Please design the cross rail under the front feet of a vacuum pump's drive motor; 600 a year. Sizes are in mm from the base's left outer edge and the top of its side rails.

The side rails offer level flanges at 0 to 40 and 262 to 302. The motor's feet must sit 40 up. Two M8 foot bolts stand at 17 and 142 along the rail. The motor slides 57 across it, and a loose threaded bar, 16 wide and 10 thick, follows the bolts underneath.

The front face takes two welded lugs, 25 wide, centred at 45 and 114 and reaching from 10 up to 58 up. It also takes an M6 guard bolt at 11 along, 20 up.

The motor and its pulley weigh about 16.5 kg. Its belts pull forward with about 450 N, 90 above the feet; front and rear foot bolts are 140 apart. Expect oil drips.

The rail must be 40 mm high, carry sliding bolts and offer a flat front. A mild steel channel laid on its flanges does all three: 100 mm wide, 40 mm high, 5 mm thick. It is sawn to 302 mm, so it ends flush with the side rails, and is welded and painted with the base.

Two slots, 9 mm wide and 66 mm long overall, give the M8 bolts their 57 mm of travel. Between the flanges there is 90 mm. The threaded bar sweeps 57 + 16 = 73 mm, so it never touches them.

The front flange takes the lugs' welds and a 6.6 mm hole for the guard bolt.

Belt pull presses the front feet down with 450 x 90/140 = 290 N, plus about 80 N of weight. Over the 222 mm gap between the side rails this gives about 3 MPa at the slot. Foot height and bolt travel set the section, not strength.

The model, in build123d:

```python
"""Front motor rail.

x = 0 lies 171 from the base's left outer edge; z = 0 is the rail's top, 40 above the side rails.
MOTOR_Z and the height in BACK_BOLT count from the base's underside, 75 below the side rails' top.
"""

from build123d import *

CLEAR = {4: 4.5, 5: 5.5, 6: 6.6, 8: 9, 10: 11}
BASE_H, FLANGE, WEB = 75, 40, 5  # parallel flanges without root radii
LEFT_RAIL_X, RIGHT_RAIL_X = -131, 91  # the channels' backs
BASE_LEFT, BASE_RIGHT = LEFT_RAIL_X - FLANGE, RIGHT_RAIL_X + FLANGE
MOTOR_B = 125
MOTOR_C = 56
MOTOR_X, MOTOR_Z = -210, BASE_H + FLANGE
MOTOR_IN, MOTOR_OUT, MOTOR_RAIL_W = 19, 38, 100  # it slides in to fit the belts, and out to take up their stretch (RMA IP-20)
MOTOR_TRAVEL = MOTOR_IN + MOTOR_OUT
MOTOR_BOLT_X = (MOTOR_X + MOTOR_C, MOTOR_X + MOTOR_C + MOTOR_B)
BACK_BOLT = (-160, 95)
UP, UNDER = (Align.CENTER, Align.CENTER, Align.MIN), (Align.CENTER, Align.CENTER, Align.MAX)


def outline(points, plane=Plane.XY):
    """A closed outline; a third number rounds that corner."""
    with BuildSketch(plane) as sketch:
        with BuildLine():
            Polyline(*[p[:2] for p in points], close=True)
        make_face()
        for u, v, r in (p for p in points if len(p) == 3):
            fillet(sketch.vertices().sort_by_distance((u, v, 0))[0], r)
    return sketch.sketch


def drill(plane, places, d, depth):
    """Holes into the face at plane; a negative depth goes in from underneath."""
    with Locations(plane), Locations(*places):
        Cylinder(d / 2, abs(depth), align=UNDER if depth > 0 else UP, mode=Mode.SUBTRACT)


def channel(plane, width=BASE_H):
    """Channel with 40 flanges, its back on the plane's second axis."""
    return outline([(0, 0), (FLANGE, 0), (FLANGE, WEB), (WEB, WEB), (WEB, width - WEB), (FLANGE, width - WEB), (FLANGE, width), (0, width)], plane)


RAIL_GUARD = [(BACK_BOLT[0], BACK_BOLT[1] - MOTOR_Z)]


def motor_slot():
    """The motor slides here to tension the belts."""
    with BuildSketch() as sketch:
        SlotCenterToCenter(MOTOR_TRAVEL, CLEAR[8], rotation=90)
    return sketch.sketch


def make_motor_rail(slot):
    with BuildPart() as rail:
        extrude(channel(Plane((BASE_LEFT, -MOTOR_RAIL_W / 2, 0), (0, 0, -1), (1, 0, 0)), MOTOR_RAIL_W), BASE_RIGHT - BASE_LEFT, dir=(1, 0, 0))
        with BuildSketch():
            with Locations(*[(x, slot) for x in MOTOR_BOLT_X]):
                add(motor_slot())
        extrude(amount=-WEB, mode=Mode.SUBTRACT)
    return rail.part


with BuildPart() as rail:
    add(make_motor_rail(0))
    drill(Plane.XZ.offset(MOTOR_RAIL_W / 2), RAIL_GUARD, CLEAR[6], WEB)

result = rail.part
```
